Each robot forearm has a belt drive on both sides, and each needs a removable cover: 800 a year. Positions are measured from the wrist axis along the forearm's centreline, heights from the forearm's flat rim.

- M4 threads in the rim: one 41.5 ahead on the centreline; pairs 84 and 236 behind, 39.5 either side; a pair 345 behind, 35 either side.
- Pulleys 26 across and their belt stand 7.5 above the rim, anywhere from the axis to 264 behind.
- The rim's outer edge lies just over 46 from the centreline as far as 305 behind, then draws in to 42 at 345 behind.
- The cover may rise 26 above the rim.
- It meets welding spatter, dust and knocks from clamps, and torch cables slide over it.

The pulleys stand above the rim, so a flat plate will not close it: the cover has to be a shallow dish. I sand cast it flat in A356, and only the rim, the screw seats and their holes are machined.

The dish is 13 mm high with a 3.5 mm top. That leaves 9.5 mm inside, 2 mm over the pulleys. Its pocket runs from 32 ahead of the axis to 334 behind, so it clears either belt.

The outline and the seven holes are symmetrical about the centreline. One pattern therefore serves both sides of the arm.

The screw seats are sunk to 5 mm above the rim, which keeps the heads below the top. The sides lean in and the top edge is rounded, so cables slide off and clamps glance away.

The model, in CadQuery:

```python
"""Forearm cover, with its rim on z = 0 and its top toward +z.
x runs ahead along the forearm's centreline; the wrist axis is at x = 650."""

import math
import cadquery as cq


def inset(outline, by):
    return [(u, v, r - by) for u, v, r in outline]


def both_sides(half):
    """The whole of an outline that is symmetric about v = 0, from its lower half."""
    return half + [(u, -v, r) for u, v, r in reversed(half) if v]


FOREARM = 650
J5 = (FOREARM, 0)
CLEAR = {3: 3.4, 4: 4.5, 5: 5.5, 6: 6.6, 8: 9, 10: 11, 12: 13.5, 16: 18}
FOREARM_RIM = 54
FOREARM_HALF = 67
FOREARM_COVER = both_sides([(309, -29, 14), (348, -8, 38), (*J5, 46)])
FOREARM_SCREWS = [(FOREARM + 41.5, 0)] + [(x, s * z) for x, z in ((305, 35), (414, 39.5), (566, 39.5)) for s in (-1, 1)]
COVER_SEAT, COVER_WALL = 5, 3.5


def tangents(outline):
    """For each circle of an outline: where its arc begins, its middle, and where it ends."""
    normals = [math.atan2(b[1] - a[1], b[0] - a[0]) - math.acos((a[2] - b[2]) / math.dist(a[:2], b[:2]))
               for a, b in zip(outline, outline[1:] + outline[:1])]
    arcs = []
    for k, (u, v, r) in enumerate(outline):
        start = normals[k - 1]
        sweep = (normals[k] - start) % math.tau
        arcs.append([(u + r * math.cos(start + sweep * t), v + r * math.sin(start + sweep * t)) for t in (0, 0.5, 1)])
    return arcs


def sketch(outline, z):
    arcs = tangents(outline)
    wire = cq.Workplane("XY", origin=(0, 0, z)).moveTo(*arcs[0][0])
    for arc, following in zip(arcs, arcs[1:] + arcs[:1]):
        wire = wire.threePointArc(arc[1], arc[2]).lineTo(*following[0])
    return wire.close()


def lofted(rows, last):
    """A body through rows (z, outline), with the edges of its top rounded."""
    body = cq.Solid.makeLoft([sketch(outline, z).val() for z, outline in rows], True)
    return cq.Workplane(obj=body).edges(">Z").fillet(last)


high = FOREARM_HALF - FOREARM_RIM
skin = lofted([(-2, FOREARM_COVER), (COVER_SEAT + 1, inset(FOREARM_COVER, 0.3)), (high, inset(FOREARM_COVER, 9))], last=8)

pocket = both_sides([(330, -17, 14), (*J5, 32)])
room = lofted([(-3, pocket), (high - COVER_WALL, inset(pocket, 1.5))], last=3)

rim = cq.Workplane("XY", origin=(0, 0, -3)).box(1800, 1800, 3, centered=(True, True, False))
screws = cq.Workplane("XY", origin=(0, 0, COVER_SEAT)).pushPoints(FOREARM_SCREWS)
screw_seats = screws.circle(10.5 / 2).extrude(9)
screw_holes = (
    cq.Workplane("XY", origin=(0, 0, COVER_SEAT))
    .pushPoints(FOREARM_SCREWS)
    .circle(CLEAR[4] / 2)
    .extrude(-(COVER_SEAT + 0.1))
)

result = skin.cut(room).cut(rim).cut(screw_seats).cut(screw_holes)
```
